- Carries the driven pulley and belt sprocket of one measuring machine axis.
- Datum: z = 0 at the mounting plate's front face.
- Two 6000 bearings (10 × 26 × 8): z = -24 to -16 and -8 to 0, with a loose sleeve between.
- Then a loose collar to z = 2, the pulley to z = 20 and the sprocket to z = 46, both bored 10.02. Their hubs meet at z = 20, are 7 long each, and have an M4 set screw on the same side.
- An M8 washer and M8 × 1 lock nut, 9.2 high, close the stack.
- Belt pull: up to 260 N at z = 36.5. Torque: 1.6 N m, reversing.
- Free space behind the plate: 10 mm.
- Dry, under covers; 600 a year.

One nut should clamp everything, so the shaft is a single 10 mm journal with a head at one end. The 14 mm head, 4 thick, bears on the rear bearing's inner ring and stays clear of its outer ring.

The belt pulls 40.5 in front of the nearer bearing's centre: 260 × 40.5 = 10,500 N mm, or 107 MPa on a 10 mm section. C45 carries that without hardening. The journal is turned, then ground to k5 (+1 to +7 µm), so the inner rings can't creep.

It stops 0.5 short of the sprocket's end, which makes the nut press on the stack and not on the shaft's own shoulder. A 6.4 undercut lets the M8 × 1 thread run out.

One flat, milled 0.5 deep from z = 13 to 27, serves both set screws. They bear on it without raising a burr that would jam the pulleys.

The model, in FreeCAD:

```python
"""Drive shaft."""

import FreeCAD as App
import Part
from FreeCAD import Vector

PLATE_T = 24
WHEEL_Z, SPROCKET_Z, HUB_L, NUT_END = (2, 20), (20, 46), 7, 12


def block(xs, ys, zs):
    return Part.makeBox(xs[1] - xs[0], ys[1] - ys[0], zs[1] - zs[0], Vector(xs[0], ys[0], zs[0]))


def turned(profile):
    """A profile of (diameter, z) points, revolved about z."""
    points = [Vector(d / 2, 0, z) for d, z in profile]
    face = Part.Face(Part.makePolygon(points + points[:1]))
    return face.revolve(Vector(0, 0, 0), Vector(0, 0, 1), 360)


def journal(start, end):
    """The profile of a 10 k5 journal from z = start, with an M8 x 1 end for the lock nut that clamps the stack."""
    return [(10, start), (10, end - 1), (9, end - 0.5), (6.4, end - 0.5), (6.4, end + 1.5), (8, end + 1.5), (8, end + NUT_END - 0.7), (6.6, end + NUT_END), (0, end + NUT_END)]


def make_drive_shaft():
    shaft = turned([(0, -PLATE_T - 4), (13, -PLATE_T - 4), (14, -PLATE_T - 3.5), (14, -PLATE_T), *journal(-PLATE_T, SPROCKET_Z[1])])
    return shaft.cut(block((-6, 6), (4.5, 6), (WHEEL_Z[1] - HUB_L, SPROCKET_Z[0] + HUB_L)))


result = make_drive_shaft()
Part.show(result)
```
